- Connects a ball nut to the underside of a table carriage, in both directions of travel.
- Datum: the carriage's underside. The screw's axis runs 25 mm below it, and the base plate lies 60 mm below it.
- Nut: body 28 mm in diameter and 40 mm long behind its flange; six M5 screws on a 38 mm circle, at 0, 45, 135, 180, 225 and 315 degrees from the horizontal.
- Carriage: four M6 screws from above, at ±12 mm along the travel and ±21 mm across.
- A thin switch flag goes on one side with two M3 screws, 10 mm apart and 13 mm below the carriage.
- Thrust: 1.4 kN continuous, 4.3 kN peak.
- Yearly need: 40.

The peak thrust acts 25 mm below the carriage, so it tries to tip the housing as well as slide it. With a 40 mm long block, the screws at the lifting end are 32 mm from the edge it tips on. They share 4,300 x 25 / 32 = 3.4 kN, which is 1.7 kN for each M6.

That is modest enough for threads in aluminium. I mill the block from 6061-T6, which also keeps moving mass down, and anodise it.

The 28 mm seat runs through the full 40 mm, so the nut's whole body is guided. The block is 56 mm wide to hold the M6 threads beside the bore, and 47 mm high, which leaves 8 mm under the bore and 13 mm of air above the base plate. The M5 threads are 12 mm deep in the flange's face. Two M3 threads in one side take the flag.

The part in build123d (millimetres):

```python
"""Nut housing. x runs along the travel and z up from the base plate, so the carriage's underside, the brief's datum, is at z = 60."""

import itertools
import math
from build123d import *

DOWN = (0, 0, -1)
LEFT = (-1, 0, 0)
FRONT = (0, -1, 0)
CUT = Mode.SUBTRACT


def pm(half, middle=0):
    """The two values that lie half to each side of the middle."""
    return (middle - half, middle + half)


def grid(*values):
    """Every point that takes one of the given values on each axis."""
    return list(itertools.product(*(v if isinstance(v, tuple) else (v,) for v in values)))


PITCH = {3: 0.5, 4: 0.7, 5: 0.8, 6: 1, 8: 1.25, 10: 1.5, 12: 1.75, 16: 2, 20: 1.5}
TAP_DRILL = {3: 2.5, 4: 3.3, 5: 4.2, 6: 5, 8: 6.8, 10: 8.5, 12: 10.2, 16: 14, 20: 18.5}
LEAD_IN = 0.4
SCREW_Z = 35
PLINTH_H = 20
BLOCK_H = 40
CARRIAGE_Z = PLINTH_H + BLOCK_H
NUT_HOUSING = (40, 56, 47)
NUT_D = 28
NUT_HOUSING_SCREWS = (pm(12), pm(21))
NUT_HOLES = [(19 * math.cos(math.radians(a)), 19 * math.sin(math.radians(a))) for a in (0, 45, 135, 180, 225, 315)]
FLAG_SCREWS = (pm(5), 47)


def block(x, y, z, mode=Mode.ADD):
    """A box that spans x, y and z."""
    with Locations((min(x), min(y), min(z))):
        Box(*(abs(b - a) for a, b in (x, y, z)), align=Align.MIN, mode=mode)


def boss(points, way, d, length, mode=Mode.ADD):
    """A cylinder from each point along way."""
    with Locations(*[Plane(p, z_dir=way).location for p in points]):
        Cylinder(d / 2, length, align=(Align.CENTER, Align.CENTER, Align.MIN), mode=mode)


def drill(points, way, d, depth):
    boss(points, way, d, depth, CUT)


def tap(points, way, size, depth):
    """A blind thread, drilled three pitches deeper."""
    drill(points, way, size, depth)
    drill(points, way, TAP_DRILL[size], depth + 3 * PITCH[size])


def seat(points, way, d, depth):
    """A fitting bore with a lead-in."""
    drill(points, way, d, depth)
    with Locations(*[Plane(p, z_dir=way).location for p in points]):
        Cone(d / 2 + LEAD_IN, d / 2, LEAD_IN, align=(Align.CENTER, Align.CENTER, Align.MIN), mode=CUT)


length, w, h = NUT_HOUSING
with BuildPart() as housing:
    block(pm(length / 2), pm(w / 2), (CARRIAGE_Z - h, CARRIAGE_Z))
    seat([(length / 2, 0, SCREW_Z)], LEFT, NUT_D, length)  # ball nut 16 x 5, DIN 69051, H7
    tap([(length / 2, y, SCREW_Z + z) for y, z in NUT_HOLES], LEFT, 5, 12)
    tap(grid(*NUT_HOUSING_SCREWS, CARRIAGE_Z), DOWN, 6, 9)
    tap(grid(FLAG_SCREWS[0], w / 2, FLAG_SCREWS[1]), FRONT, 3, 8)

result = housing.part
```
